- Keeps a sprung latch in the lid of a pool robot, and is the stop on which its tail rests.
- Datum: the latch's pivot axis, at the middle; y forward, z up (mm).
- It lies against the lid at z −1.6, on two bosses with 2.3 mm pilot holes at x ±41, y 14.5.
- The latch's 3 mm pins lie in slots open below, from x ±34.2 to ±37. They mustn't drop out.
- Behind the pins the lid's wall leans forward as it rises. At x ±44 it stands at y −3.2 at z −3.1, and at y −2.7 at z −1.6.
- The paddle between them is 65 wide, and swings forward by up to 12°.
- The latch's tail, 20 wide, reaches to y 22. A spring presses it down at y 15 with 10 N.
- The next part below is at z −6.5. Screw heads have to fit in that space too.
- Chlorinated water. 30,000 needed a year.

There are 4.9 mm below the lid, and a 2.9 mm screw's head takes 2.4 of them. What is left calls for a thin plate, and the 82 mm between the screws for a stiff one. In 1.5 mm steel the spring's 10 N bends the bar by about 0.15 mm. Acetal of that thickness would sag by some 10 mm.

So it is a flat blank of 316, pierced and blanked in one stroke and then tumbled, since fingers come near it. It is 92 x 24.5 mm, with a notch 67 mm wide that clears the paddle by 1 mm a side. The two arms beside the notch pass under the pins with 0.1 mm of play. The bar that joins them is 14.5 mm wide and carries the tail. Bending stress there is 10 x 82/4 / 5.4 = 38 MPa.

The lid's leaning wall sets how far back the arms reach. If they ended at y −3, their upper edge would run 0.3 mm into it, which is more than the 0.15 mm that the screws' holes give, and the plate couldn't lie flat on its bosses. So they end at y −2, which leaves 0.7 mm to the wall and still covers the pins' undersides.

The model, in build123d:

```python
"""Latch keeper. Keeps the latch's pins in the lid, and is the rest of its tail.
y forward, z up from the plate's underside; the latch's pivot lies at y -136.5, z 3.1."""

from build123d import *

SIDES = (-1, 1)
SMALL_CLEAR = 3.2
WINDOW_W = 64
LATCH_AT = (-136.5, 203.5)
LATCH_KEEPER_T = 1.5
LATCH_SCREWS = [(s * 41, -122) for s in SIDES]

(x, y), back = LATCH_SCREWS[1], LATCH_AT[0] - 2  # the arms end 0.7 short of the lid's leaning wall
with BuildPart() as keeper:
    with BuildSketch():
        with Locations((0, (back + y + 8) / 2)):
            RectangleRounded(2 * x + 10, y + 8 - back, 2)
        with Locations((0, back)):
            RectangleRounded(WINDOW_W + 3, 20, 2, mode=Mode.SUBTRACT)
        with Locations(LATCH_SCREWS):
            Circle(SMALL_CLEAR / 2, mode=Mode.SUBTRACT)
    extrude(amount=LATCH_KEEPER_T)

result = keeper.part
```
